- Passes heat from the power switches of a battery's circuit board to an aluminium plate, and insulates the two from each other.
- Datum: centre of the plate. The plate is 66 × 19 mm.
- The board's underside lies 0.5 mm above the plate when clamped.
- Two 2.9 mm screws pass through all three at 29 mm either side of the centre.
- Live solder tags stand 35.25 mm either side of the centre.
- Heat: allow 4 W. Voltage: up to 42 V.
- Shocks of 5 g, inside a closed case.
- 20,000 a year, one per pack.

Insulation and heat flow are wanted from the same 0.5 mm, which calls for ceramic-filled silicone on glass cloth. Even at 1 W/mK, spread over the plate's 12.5 cm², it adds 0.0005 / 0.00125 = 0.4 K/W, under 2 K at 4 W.

The pad is 69 × 23 mm, so it stands out 1.5 mm past the plate's ends and 2 mm past its sides. Solder points on the board then cannot bridge to the metal's edge. At 69 mm it still clears the live tags by 0.75 mm.

Two 3.2 mm holes let the screws hold it in place. It is a flat piece with 2 mm corners, cut on a steel-rule die.

The part in CadQuery (millimetres):

```python
"""Thermal pad."""

import cadquery as cq

CORNER = 2
CLEAR = 3.2
PITCH = 23
BMS_HOLES = [(s * 29, t * 1.5 * PITCH) for s in (1, -1) for t in (1, -1)]
THERMAL_PAD = (69, 23)
THERMAL_T = 0.5
SPREADER_HOLES = [(x, 0) for x, _ in BMS_HOLES[::2]]  # the board's aft screws clamp spreader and pad under it

result = (
    cq.Workplane("XY")
    .box(*THERMAL_PAD, THERMAL_T, centered=(True, True, False))
    .edges("|Z")
    .fillet(CORNER)
    .faces(">Z")
    .workplane(origin=(0, 0, THERMAL_T))
    .pushPoints(SPREADER_HOLES)
    .hole(CLEAR)
)
```
